- Moving ring of a needle-aiming parallel robot; 50 a year.
- Datum: needle guide's centre, z up.
- Links at 0°, 120°, 240°: threaded bushes 4.96 × 9, lying tangentially, 53 mm out.
- Struts at 60°, 180°, 300°: ball eyes 12 across and 4.5 thick, centred 57.5 out and 1.8 down, leaning 22°. Each hangs on a tangential M3 shank pin, 16 long, through an 8.9 sleeve; the last 3.6 at its clockwise end is thread.
- Single-use holder: three tips 6.4 wide, reach 38.2, z −2.6 to 1.8; above 0.6 they reach 36.7. They drop in at 73°, 193°, 313° and turn 17° anticlockwise. Upside down, it mustn't turn.
- Three stop pins, 1.96 × 6, radius 37.2, 6.5° past each locked tip. One ball plunger, 3 × 6.
- Four 2 mm X-ray beads, unevenly spread, each behind a glued plug, 2.96 × 5.7.
- Load: 10 N sideways at the centre; the links twist the ring with up to 0.8 N m. Give as little as possible.
- No metal within 25 of the centre.

Twist decides this part, so I mill it from natural PPS with 40% glass, about three times as stiff as unfilled PPSU. It shows a little under X-rays, but its 71 mm bore keeps it well outside the clear circle.

The ring is 89 outside and 8 thick. Three lugs, 9 wide, hold the bushes over their full length. Between them stand three domed caps, 16 wide, with 9 mm rooms: the sleeve just fits, and each 3.5 cheek carries the pin. The clockwise cheek is tapped M3 for its thread; the program draws that hole plain, at 3 mm. The room's 6.8 radius clears the 12 mm eye as it leans.

For the holder, notches 7 wide open from above into slots under 2.1 mm lips. The slots reach 38.2, but above z = 0.7 only 37, which matches the stepped tips; an inverted tip jams there. One slot is 0.2 deeper, where the plunger pushes a tip inward and seats the other two.

The beads go into 3 mm holes from outside, three evenly spaced and a fourth that shows orientation.

CAD program (build123d, mm):

```python
"""Platform."""

import functools
import math
from build123d import *

ARMS = (0, 120, 240)
STRUT_TURN = -60
LUG_X = 53
STRUT_X = 57.5
HEAD_Z = -1.8
PLAY = 0.1
LUG_W = 9
PIVOT_BUSH_D = 5
RING_R, RING_BORE_R, RING_T, RING_EDGE_R, RING_BORE_EDGE_R = 44.5, 35.5, 8, 3, 1.5
LUG_END, LUG_EDGE_R, ROOT_R, NECK_END = 57, 1.5, 2, 50.3
CAP_X, CAP_W, CAP_Z, CAP_NOSE_R, CAP_BACK_R, CAP_EDGE_R = (47.5, 68), 16, (-4.5, 6), 9.5, 7.5, 4.5
HEAD_ROOM_R, HEAD_ROOM_W = 6.8, 9
LOCK_TURN, TWIST, SLOT_R, SLOT_Z, SLOT_END_R = 90, 17, 38.2, (-2.7, 1.9), 8
SLOT_TURNS = (78, 92.5)
KEY_R, KEY_Z = 37, 0.7                  # a step under each lip: a holder that lies upside down doesn't turn
NOTCH_W, NOTCH_R, NOTCH_REACH = 7, 1.3, 38.6
STOP_PIN_X, STOP_PIN_D, STOP_PIN_L = 37, 2, 6       # each spoke's flank ends its turn on a pin
DETENT_TURN = -4
DETENT_Z = -1
DETENT_D = 3
DETENT_TRAVEL = 0.7
DETENT_R = 38.4
MARKER_TURNS = (*[arm + 42 for arm in ARMS], 13)        # the fourth X-ray marker tells which way round the ring lies
MARKER_DEPTH = 7
PLUG_D = 3
PEEP_D = 1.5
INDEX_R, INDEX_TURN, INDEX_DEPTH = 40.3, 208, 2         # a small hole in the ring's top, just outside one lip
PIN_D = 3
TAB_W = 6.4
TAB_X = 34
UP = (Align.CENTER, Align.CENTER, Align.MIN)
FROM_X = (Align.MIN, Align.CENTER)


def polar(r, turn):
    return r * math.cos(math.radians(turn)), r * math.sin(math.radians(turn))


def turned(point, turn):
    return tuple(Vector(*point).rotate(Axis.Z, turn))[:len(point)]


def corners_near(sketch, *points):
    return [sketch.vertices().sort_by_distance((*p, 0))[0] for p in points]


def section_of(points):
    """The half section of a round piece, from (radius, z) corners."""
    with BuildSketch(Plane.XZ) as section:
        Polygon(*points, align=None)
    return section.sketch


def drilled(d, depth):
    """The half section of a blind hole that runs down from z = 0 and ends in the drill's point."""
    return section_of([(0, 0), (0, -depth - 0.3 * d), (d / 2, -depth), (d / 2, 0)])


def make_lug():
    with BuildPart() as lug:
        with Locations((RING_R - RING_EDGE_R, 0)):
            Box(LUG_END - RING_R + RING_EDGE_R, LUG_W, RING_T, align=(Align.MIN, Align.CENTER, Align.CENTER))
        fillet(lug.edges().filter_by(Axis.Y).group_by(Axis.X)[-1], LUG_EDGE_R)
        with Locations(Pos(LUG_X, 0) * Rot(90, 0, 0)):
            Hole(PIVOT_BUSH_D / 2)
    return lug.part


def make_cap():
    """The dome over a strut's eye."""
    with BuildPart() as cap:
        with BuildSketch(Plane.XZ) as side:
            with Locations((CAP_X[0], CAP_Z[0])):
                Rectangle(CAP_X[1] - CAP_X[0], CAP_Z[1] - CAP_Z[0], align=(Align.MIN, Align.MIN))
            fillet(corners_near(side, (CAP_X[1], CAP_Z[1])), CAP_NOSE_R)
            fillet(corners_near(side, (CAP_X[0], CAP_Z[1])), CAP_BACK_R)
        extrude(amount=CAP_W / 2, both=True)
        fillet([e for e in cap.edges() if abs(abs(e.center().Y) - CAP_W / 2) < 0.01 and e.center().Z > CAP_Z[0] + 0.01], CAP_EDGE_R)
    with BuildPart() as room:
        with Locations((STRUT_X, 0, HEAD_Z)):
            Sphere(HEAD_ROOM_R)
            Cylinder(HEAD_ROOM_R, RING_T, align=(Align.CENTER, Align.CENTER, Align.MAX))
            Box(3 * HEAD_ROOM_R, HEAD_ROOM_W, 3 * HEAD_ROOM_R, mode=Mode.INTERSECT)
        fillet([e for e in room.edges() if abs(abs(e.center().Y) - HEAD_ROOM_W / 2) < 0.01 and e.center().Z > HEAD_Z - RING_T + 0.01], ROOT_R)
        with Locations((STRUT_X, 0, HEAD_Z)):
            Cylinder(PIN_D / 2, 2 * CAP_W, rotation=(90, 0, 0))
    return cap.part - room.part


def tab_outline(width, reach, nose_r, r):
    """The notch that takes a holder's tip, along +x."""
    with BuildSketch() as outline:
        with Locations((TAB_X - 1, 0)):
            Rectangle(RING_T, width, align=FROM_X)
        with Locations((reach - nose_r, 0)):
            Circle(nose_r, mode=Mode.INTERSECT)
        fillet(corners_near(outline, (reach, -width / 2), (reach, width / 2)), r)
    return outline.sketch


def slot_outline(reach):
    """The way of the slot cutter under a lip."""
    with BuildSketch() as outline:
        SlotArc(CenterArc((0, 0), reach - SLOT_END_R, SLOT_TURNS[0], SLOT_TURNS[1] - SLOT_TURNS[0], mode=Mode.PRIVATE), 2 * SLOT_END_R)
    return outline.sketch


STOP_PINS = [turned((STOP_PIN_X, (TAB_W + STOP_PIN_D) / 2), arm + LOCK_TURN) for arm in ARMS]
DETENT_PLACE = Rot(0, 0, LOCK_TURN + DETENT_TURN) * Pos(DETENT_R, 0, DETENT_Z) * Rot(0, 90, 0)


@functools.cache
def make_platform():
    lug, cap = make_lug(), make_cap()
    with BuildPart() as platform:
        with BuildSketch() as plan:     # the ring, and a neck toward each lug and cap
            Circle(RING_R)
            with PolarLocations(0, 2 * len(ARMS)):
                Rectangle(STRUT_X, LUG_W, align=FROM_X)
            fillet([v for v in plan.vertices() if abs(math.hypot(v.X, v.Y) - RING_R) < 0.01], ROOT_R)
        extrude(amount=RING_T / 2, both=True)
        fillet([e for e in platform.edges() if abs(e.center().Z) > 1 and math.hypot(*tuple(e @ 0.5)[:2]) < STRUT_X - 1], RING_EDGE_R)
        Cylinder(NECK_END, RING_T, mode=Mode.INTERSECT)
        Hole(RING_BORE_R)
        fillet(platform.faces().sort_by(Axis.Z)[-1].inner_wires()[0].edges(), RING_BORE_EDGE_R)
        for arm in ARMS:
            add(lug, rotation=(0, 0, arm))
            add(cap, rotation=(0, 0, arm + STRUT_TURN))
            # twist lock: a notch from above, and a stepped slot under the lip
            extrude(Pos(0, 0, SLOT_Z[0]) * Rot(0, 0, arm + LOCK_TURN - TWIST) * tab_outline(NOTCH_W, NOTCH_REACH, NOTCH_REACH, NOTCH_R), RING_T, mode=Mode.SUBTRACT)
            for reach, top in ((SLOT_R if arm else DETENT_R, KEY_Z), (KEY_R, SLOT_Z[1])):
                extrude(Pos(0, 0, SLOT_Z[0]) * Rot(0, 0, arm) * slot_outline(reach), top - SLOT_Z[0], dir=(0, 0, 1), mode=Mode.SUBTRACT)
        with Locations(*[Rot(0, 0, turn) * Pos(RING_R + 1, 0) * Rot(0, 90, 0) for turn in MARKER_TURNS]):
            add(revolve(drilled(PLUG_D, MARKER_DEPTH + 1), mode=Mode.PRIVATE), mode=Mode.SUBTRACT)
            Hole(PEEP_D / 2, RING_R - RING_BORE_R + 2)
        with Locations((*polar(INDEX_R, INDEX_TURN), RING_T / 2)):
            add(revolve(drilled(PEEP_D, INDEX_DEPTH), mode=Mode.PRIVATE), mode=Mode.SUBTRACT)
        with Locations(*[Pos(*p, -RING_T / 2) * Rot(180, 0, 0) for p in STOP_PINS]):
            add(revolve(drilled(STOP_PIN_D, STOP_PIN_L + PLAY), mode=Mode.PRIVATE), mode=Mode.SUBTRACT)
        with Locations(DETENT_PLACE * Pos(0, 0, -DETENT_TRAVEL)):
            Cylinder(DETENT_D / 2, RING_T, align=UP, mode=Mode.SUBTRACT)
    return platform.part


result = make_platform()
```
